- Fills the gap between a drive axle's flange and the welded side plate that it is bolted to. The gap is nominally 2 mm and varies with the weldment.
- Datum: the axle's centre. The axle tube is 44 across. Two M10 bolts pass at 45 in front and behind, at the same height.
- The flange is 116 long and 52 high, centred on the axle. The side plate reaches 60 below the axle's centre, and has a slot for the axle tube, 46 wide and open at the bottom.
- It must go in and out from below with the bolts slackened but in place, and the axle not lifted out.
- Clamped by the bolts; no movement. Indoors, near the floor, sometimes damp.
- 300 a year.

Since the bolts and the axle stay where they are, every opening has to be a slot and not a hole. The shim is a comb, 120 x 62, with three slots open at the top: 11 wide for each bolt and 46 for the axle tube. It is pushed up until the slots' round ends meet the bolts' level.

The lower edge lies 40 below the axle's centre, 14 below the flange, so there is something to grip, from both sides where the side plate is slotted. A bridge 17 high under the middle slot holds the comb together, and legs 16.5 wide stand between the slots, where the flange clamps them.

Laser-cutting from 2 mm S235 suits the nominal gap, and another gauge can be cut from the same outline when a frame comes out wide or narrow. The pieces are tumbled, because a burr would hold the faces apart, and zinc plated against damp.

The model, in CadQuery:

```python
"""Axle shim. Pushed up between the transaxle's flange and the side plate; its gauge takes up the weldment's scatter"""

import cadquery as cq

CLEAR = {3: 3.4, 4: 4.5, 5: 5.5, 6: 6.6, 8: 9, 10: 11, 12: 13.5, 16: 17}
AXLE_TUBE = 44
AXLE_BOLT_X = 45
AXLE_SHIM = 2

part = (
    cq.Workplane("XY")
    .center(0, (-40 + 22) / 2)
    .rect(2 * AXLE_BOLT_X + 30, 22 + 40)
    .extrude(AXLE_SHIM)
    .edges("|Z")
    .fillet(4)
)

for x, d in ((-AXLE_BOLT_X, CLEAR[10]), (0, AXLE_TUBE + 2), (AXLE_BOLT_X, CLEAR[10])):
    slot = (
        cq.Workplane("XY")
        .center(x, AXLE_TUBE / 2)
        .slot2D(AXLE_TUBE + d, d, 90)
        .extrude(AXLE_SHIM)
    )
    part = part.cut(slot)

result = part
```
